- Keeps a ball bearing's outer ring from creeping out of its bored plate. Three clips stand on each face of the plate.
- Datum: the bearing's axis, and the plate's face, which is flush with the ring.
- Ring: 150 outside and 136 inside diameter, with 1 mm chamfers on its edges. The inner ring and balls turn inside it and must not be touched.
- Plate: the seat has a 1 mm chamfer, out to radius 76. M4 threads lie at radius 80.
- Load: the drive gives no steady thrust. Allow 100 N on one clip from handling during tool changes.
- Indoors, lightly oiled.
- Two bearings per machine, ten machines a year: 120 clips.

A small flat tab is enough, since it only has to stop creep. I make it 16 x 10 x 3, laser cut from S235, with one 4.5 hole for an M4 screw. Apart from paint it needs no further work.

The hole sits 3 mm off the middle, toward the outer end. With the screw at radius 80, the clip then reaches from radius 69 to 85. The inner end covers 5 mm of flat ring face and stops 1 mm short of the ring's bore, so it can't touch the balls. The outer end bears on the plate.

If one clip takes the whole 100 N at radius 72, the moment at the screw is 100 x 8 = 800 N mm. The section beside the hole is 5.5 x 3, which gives 97 MPa, well below the steel's 235.

The part in build123d (millimetres):

```python
"""Bearing clip."""

from typing import NamedTuple
from build123d import *

UP = (0, 0, 1)


class Span(NamedTuple):
    """A piece's limits in the frame of its station. Its own origin is the middle of its underside."""
    x: tuple
    y: tuple
    z: tuple

    @property
    def size(self):
        return tuple(high - low for low, high in self)

    @property
    def centre(self):
        return Vector(*((low + high) / 2 for low, high in self))

    @property
    def seat(self):
        return Pos(self.centre.X, self.centre.Y, self.z[0])


class Screws(NamedTuple):
    """A pattern of screws, nuts or pins: where the heads bear, and the way that they face."""
    d: float
    length: float
    spots: list
    way: tuple = UP
    kind: str = "ISO4762"

    def at(self, *frames):
        return self._replace(spots=[(frame * Pos(spot)).position for frame in frames for spot in self.spots], way=turned(frames[0], self.way))


def both(half, middle=0):
    return middle - half, middle + half


def turned(frame, way):
    return tuple(round(v, 6) + 0 for v in (frame * Pos(way)).position - frame.position)


CLEARANCE = {3: 3.4, 4: 4.5, 5: 5.5, 6: 6.6, 8: 9, 10: 11}
BEARING_W = 24
CLIP = Span((69, 85), both(5), (BEARING_W / 2, BEARING_W / 2 + 3))
CLIP_SCREWS = Screws(4, 10, [(80, 0, CLIP.z[1])], UP, "ISO7380")
FROM_ABOVE = (Align.CENTER, Align.CENTER, Align.MAX)
CUT = Mode.SUBTRACT


def about(span):
    """Sizes of the station, seen from the piece's own origin."""
    return Locations(span.seat.inverse())


def block(span, mode=Mode.ADD):
    with Locations(span.centre):
        Box(*span.size, mode=mode)


def drill(d, spots, way, deep, above=0):
    with Locations(*[Plane(Vector(spot) + Vector(way) * above, z_dir=way) for spot in spots]):
        Cylinder(d / 2, deep + above, align=FROM_ABOVE, mode=CUT)


def clear(*patterns):
    for s in patterns:
        drill(CLEARANCE[s.d], s.spots, s.way, s.length, 1)


with BuildPart() as clip, about(CLIP):
    block(CLIP)
    clear(CLIP_SCREWS)

result = clip.part
```
